This is the upper blade of a nail clipper, and it must also spring open by itself.

Take x from the mouth and z from the cutting line. The lower blade mirrors it. The two lie flat on each other at z = 0 from x = 40 back and are fixed together there for good. In front, each edge must stand about 1.1 mm off z = 0 at rest and meet the other when closed. At rest the pin and lever already hold each blade 1° closed against its spring, which keeps the lever steady. A 4.2 mm pin passes through at x = 6.8; it leans a little fore and aft and must be guided sideways. A lever's cam presses the top at x = 13.8 with up to 800 N, and the edge then takes up to 540 N.

Catcher walls stand at y = ±7.0 to x = 21, ±6.6 at x = 35, ±5.8 at x = 56 and ±5.4 at x = 77, with an end wall at x = 82.6. A 4 mm catch pip at x = 74.9 drops 0.75 mm into the top face.

The edge must be at least 12 mm wide and last five years in damp bathrooms. Yearly need: 500,000.

Blade and spring in one piece call for a hardenable strip, so I use C45, 1.8 mm thick, blanked and formed in press tools. Under the cam, 540 N at 12.7 mm bends the 13.4 mm width to about 950 MPa. At 52 HRC that leaves margin; 1.5 mm strip would reach 1,360 MPa.

The strip leaves the flat tail in a 40 mm radius, which spreads the bending. A blade formed with its edge at the 1.1 mm where it sits would lack the preload and leave the lever loose. So the program draws it free of pin and lever, 1° further open, with the edge about 1.8 mm off z = 0 (38.9 mm x sin 2.6°). The front turns down as a lip with a 2.7 mm inside radius and is ground to a 40° wedge, hollow in plan to follow a fingertip.

The pin gets a slot 4.5 mm wide for sideways guidance and 6.2 mm long for its lean. A 4.5 mm tail hole takes the pip. The sides follow the catcher's walls 0.3 mm inside them.

One spot weld at x = 64.2 joins the tails; a shallow ring marks it. The pair is then hardened, tempered, bevelled, nickel-chrome plated, baked at about 200 °C straight after plating, and sharpened last. The bake drives out hydrogen, which could crack steel this hard. Sharpening bares the C45 at the edge, and damp will rust it there: it is oiled before packing, and the user must be told to wipe it dry, or the edge won't last the five years. Seventeen fine grooves cross the top.

CAD program (OpenSCAD, mm):

```openscad
// Upper jaw, free of pin and lever: it stands 1 degree further open than it sits in the clipper.

$fn = 96;

LENGTH = 91;
FLOOR_X = 21;
BRIDGE_X = 67.7;
POCKET_X = 82.6;
LOOP_X = 84.5;
WALL = [  // x, half width inside
    [FLOOR_X, 7.0], [27, 6.9], [35, 6.6], [44, 6.2], [56, 5.8], [BRIDGE_X, 5.6],
    [77, 5.4], [LOOP_X, 5.2]];
SIDE_GAP = 0.3;
POCKET_GAP = 0.1;
JAW_T = 1.8;
// the jaws part in a long bend, ahead of the grooves
ROOT_X = 40;
SPREAD_X = 37;
SPREAD_R = 40;
HEAD_X = 15;
MOUTH_ANGLE = 1.6;  // each jaw bends this far to close
PRELOAD = 1;  // and is formed this much further open than it sits
LIP_H = 2.9;
LIP_ANGLE = 50;
LIP_R = 1.5 * JAW_T;
EDGE_X = 1.1;
EDGE_R = 22.5;
FACET_H = 1;
BACK_ANGLE = 58;
PIN_X = 6.8;
PIN_HOLE = 4.5;
PIN_SLOT_X = 7.4;
PIN_SLOT_L = 6.2;
WELD_X = 64.2;
RING_D = 3.4;
RING_R = 0.6;
RING_DEPTH = 0.2;
TAIL_HOLE_X = 74.6;
TAIL_HOLE = 4.5;
TAIL_R = 1.5;
JAW_GROOVES = 17;
JAW_GROOVE_X = 43;
JAW_GROOVE_PITCH = 1.5;
GROOVE_R = 0.2;
GROOVE_DEPTH = 0.08;
HEAD_ANGLE = MOUTH_ANGLE + PRELOAD;
EDGE_AXIS_X = EDGE_X - EDGE_R;
BEND_STEPS = 24;
SPLINE_STEPS = 8;

// its z = 0 holds the cutting edge
module jaw_head() {
    translate([ROOT_X, 0, 0])
        rotate([0, HEAD_ANGLE, 0])
            translate([-ROOT_X, 0, 0])
                children();
}

// A point z over the inner face of a jaw's head.
function on_head(x, z) =
    let (dx = x - ROOT_X, dz = LIP_H + z)
    [ROOT_X + dx * cos(HEAD_ANGLE) + dz * sin(HEAD_ANGLE),
     dz * cos(HEAD_ANGLE) - dx * sin(HEAD_ANGLE)];

function left_of(angle) = [-sin(angle), cos(angle)];
function heading(a, b) = atan2(b.y - a.y, b.x - a.x);

// Stations round one corner of a path, each a point and its left normal.
function bend(a, corner, b, radius) =
    let (
        before = (corner - a) / norm(corner - a),
        after = (b - corner) / norm(b - corner),
        start_angle = heading(a, corner),
        turn = atan2(cross(before, after), before * after),
        start = corner - before * radius * tan(abs(turn) / 2)
    )
    [for (i = [0:BEND_STEPS])
        let (n = left_of(start_angle + turn * i / BEND_STEPS))
        [start + sign(turn) * radius * (left_of(start_angle) - n), n]];

// The side view of a strip whose middle follows a path with rounded corners.
module bent_strip(path, radius) {
    mid = JAW_T / 2;
    last = len(path) - 1;
    stations = concat(
        [[path[0], left_of(heading(path[0], path[1]))]],
        [for (i = [1:last - 1]) each bend(path[i - 1], path[i], path[i + 1], radius)],
        [[path[last], left_of(heading(path[last - 1], path[last]))]]
    );
    polygon(concat(
        [for (s = stations) s[0] + s[1] * mid],
        [for (i = [len(stations) - 1:-1:0]) stations[i][0] - stations[i][1] * mid]
    ));
}

// A profile swung about the axis of the curved edge, on the jaw's head.
module round_edge(angle) {
    jaw_head()
        translate([EDGE_AXIS_X, 0, 0])
            rotate([0, 0, -angle / 2])
                rotate_extrude(angle = angle, $fn = 360)
                    translate([-EDGE_AXIS_X, 0])
                        children();
}

// A jaw before it is trimmed: tail, spring arm, head, and a lip that curves round the edge.
module jaw_strip() {
    mid = JAW_T / 2;
    path = [[LENGTH, mid], [SPREAD_X, mid], on_head(HEAD_X, mid), on_head(PIN_X, mid)];

    corner_x = EDGE_X + LIP_H / tan(LIP_ANGLE) - mid * tan(LIP_ANGLE / 2);
    corner_z = LIP_H + mid;
    tip = [corner_x - 12 * cos(LIP_ANGLE), corner_z - 12 * sin(LIP_ANGLE)];

    difference() {
        union() {
            rotate([90, 0, 0])
                linear_extrude(20, center = true)
                    bent_strip(path, SPREAD_R);
            round_edge(60)
                bent_strip([[HEAD_X - 3, corner_z], [corner_x, corner_z], tip], LIP_R + mid);
        }

        // fine lines coined across the strip, with a round root
        for (k = [0:JAW_GROOVES - 1])
            translate([JAW_GROOVE_X + k * JAW_GROOVE_PITCH, 0, JAW_T + GROOVE_R - GROOVE_DEPTH])
                rotate([90, 0, 0])
                    cylinder(r = GROOVE_R, h = 24, center = true);

        translate([WELD_X, 0, JAW_T + RING_R - RING_DEPTH])
            rotate_extrude()
                translate([RING_D / 2, 0])
                    circle(RING_R);
    }
}

// Slopes of a smooth curve through points p; those at its two ends stay as given in m.
function spline_slopes(p, m, rounds = 40) =
    rounds == 0 ? m :
    spline_slopes(p, [for (i = [0:len(p) - 1])
        i == 0 || i == len(p) - 1 ? m[i] :
        let (a = p[i] - p[i - 1], b = p[i + 1] - p[i])
        (3 * (a.y / (a.x * a.x) + b.y / (b.x * b.x)) - m[i - 1] / a.x - m[i + 1] / b.x)
            / (2 / a.x + 2 / b.x)
    ], rounds - 1);

// The point at t = 0..1 between p and q, where the curve has slopes mp and mq.
function spline_point(p, q, mp, mq, t) =
    let (u = 1 - t, dx = q.x - p.x)
    [p.x + t * dx,
     p.y * (1 + 2 * t) * u * u + q.y * t * t * (3 - 2 * t) + dx * t * u * (mp * u - mq * t)];

// The jaws follow the inside of the sleeve's walls.
module jaw_outline() {
    side = [for (w = WALL) if (w.x < POCKET_X) [w.x, w.y - SIDE_GAP]];
    end = [POCKET_X - POCKET_GAP, WALL[len(WALL) - 1].y - SIDE_GAP];
    run = end - side[len(side) - 1];

    // the tail's round corners start on the sides and finish on the end
    slope = atan2(-run.y, run.x);
    setback = TAIL_R * tan((90 - slope) / 2);
    round_start = [end.x - setback * cos(slope), end.y + setback * sin(slope)];
    round_centre = [end.x - TAIL_R, end.y - setback];

    knots = concat(side, [round_start]);
    last = len(knots) - 1;
    slopes = spline_slopes(knots, [for (i = [0:last]) i == last ? run.y / run.x : 0]);
    half = concat(
        [[-1, side[0].y]],
        [for (i = [0:last - 1], k = [0:SPLINE_STEPS - 1])
            spline_point(knots[i], knots[i + 1], slopes[i], slopes[i + 1], k / SPLINE_STEPS)],
        [for (i = [0:BEND_STEPS])
            let (a = (90 - slope) * (1 - i / BEND_STEPS))
            round_centre + TAIL_R * [cos(a), sin(a)]]
    );
    polygon(concat(half, [for (i = [len(half) - 1:-1:0]) [half[i].x, -half[i].y]]));
}

// The strip trimmed, its edge ground, and the tail hole for the sleeve's pip.
module jaw() {
    // the edge's upright facet, and the bevel behind it
    high = [EDGE_X + 6 * cos(BACK_ANGLE), FACET_H + 6 * sin(BACK_ANGLE)];

    difference() {
        intersection() {
            jaw_strip();
            linear_extrude(20, center = true)
                jaw_outline();
        }
        round_edge(120)
            polygon([[-10, -8], [EDGE_X, -8], [EDGE_X, FACET_H], high, [-10, high.y]]);
        translate([TAIL_HOLE_X, 0, 0])
            cylinder(d = TAIL_HOLE, h = 20, center = true);
    }
}

module pin_slot() {
    translate([PIN_SLOT_X, 0, 0])
        linear_extrude(10)
            hull()
                for (side = [-1, 1])
                    translate([side * (PIN_SLOT_L - PIN_HOLE) / 2, 0])
                        circle(d = PIN_HOLE);
}

difference() {
    jaw();
    pin_slot();
}
```
